On the drive side of a compactor's exciter, 400 a year, a cap must hold the shaft's bearing and let the shaft out without losing oil. Its datum is the machined seat on the housing wall, 141 mm across, round a 100 mm H7 bore that is 11 mm deep, with six M8 threads on a 120 mm circle that run through into the oil. The bearing's outer ring, 72 mm across and 19 wide, has its back 2 mm inboard of the seat, the shaft has a 30 mm seal track from 3 mm inboard to 14 mm outboard for a 30 × 47 × 7 seal pressed in from outside, a belt runs past 23 mm outboard, and the bearing brings 10 kN that turns at 90 Hz.

A load that runs round would creep a loose cap about in its bore, so the spigot carries it by a press fit and the screws only hold the flange down. The first 10 mm are a 99.6 mm pilot that finds the bore; a short cone then leads to 11 mm at 100.05.

The cap is sand cast in ductile iron. Spigot and bearing seat are turned in one chucking, so they run true to each other. The seat is 71.96 mm for a tight ring and 20 mm deep, which puts the shoulder 2 mm inboard. Behind it a 62 mm relief is cut 3 mm deeper.

The 47 mm seal bore goes right through and opens to 47.6 at its mouth. Oil could still get past the press fit along the screws, so the flange is bedded on anaerobic sealant and the screws have a sealing patch. The flange is 12 mm thick; with washers and screw heads it ends at 19, short of the belt. Two M8 holes between the screws take jacking screws, as a pressed cap won't come out by hand.

CAD program (CadQuery, mm):

```python
"""Open cap."""

from math import cos, radians, sin
import cadquery as cq


def polar(start, length, angle):
    return start[0] + length * cos(radians(angle)), start[1] + length * sin(radians(angle))


WALL_BORE = 100
CAP_D, CAP_T, CAP_PCD, CAP_SCREWS = 140, 12, 120, 6
JACK_HOLES = [polar((0, 0), CAP_PCD / 2, angle) for angle in (30, 210)]  # two M8 screws push a cap off
SPIGOT_D, SPIGOT_L, PILOT_D, PILOT_L = WALL_BORE + 0.05, 22, WALL_BORE - 0.4, 10  # p6 in H7: the spigot carries the load that runs round
CUP_DEPTH, RELIEF_D, RELIEF_DEPTH = 20, 62, 23
BEARING_D = 72
SEAL_D = 47
SEAL_MOUTH_D = 47.6
SEAL_MOUTH_L = 1.5
CUP_SEAT_D = BEARING_D - 0.04
CLEAR_8 = 9
LEAD_IN = 1


def cap(bores):
    """z = 0 is the flange's joint face; the bores go in from the spigot."""
    spigot = (
        cq.Workplane("XZ")
        .polyline([
            (0, 0),
            (SPIGOT_D / 2, 0),
            (SPIGOT_D / 2, PILOT_L + LEAD_IN - SPIGOT_L),
            (PILOT_D / 2, PILOT_L - SPIGOT_L),
            (PILOT_D / 2, -SPIGOT_L),
            (0, -SPIGOT_L),
        ])
        .close()
        .revolve(360, (0, 0), (0, 1))
    )
    piece = cq.Workplane("XY").circle(CAP_D / 2).extrude(CAP_T).union(spigot)
    for d, depth in bores:
        piece = piece.cut(cq.Workplane("XY", origin=(0, 0, -SPIGOT_L)).circle(d / 2).extrude(depth))
    piece = piece.faces("<Z").edges().chamfer(LEAD_IN)
    piece = piece.faces(">Z").edges(cq.selectors.RadiusNthSelector(-1)).chamfer(LEAD_IN)
    return (
        piece.copyWorkplane(cq.Workplane("XY", origin=(0, 0, CAP_T)))
        .polarArray(CAP_PCD / 2, 0, 360, CAP_SCREWS)
        .hole(CLEAR_8)
        .pushPoints(JACK_HOLES)
        .hole(8)
    )


CLOSED_BORES = [(CUP_SEAT_D, CUP_DEPTH), (RELIEF_D, RELIEF_DEPTH)]
OPEN_BORES = CLOSED_BORES + [(SEAL_D, SPIGOT_L + CAP_T)]

seal_mouth = (
    cq.Workplane("XZ")
    .polyline([
        (0, CAP_T - SEAL_MOUTH_L),
        (SEAL_D / 2, CAP_T - SEAL_MOUTH_L),
        (SEAL_MOUTH_D / 2, CAP_T),
        (0, CAP_T),
    ])
    .close()
    .revolve(360, (0, 0), (0, 1))
)
opened = cap(OPEN_BORES).cut(seal_mouth)

result = opened
```
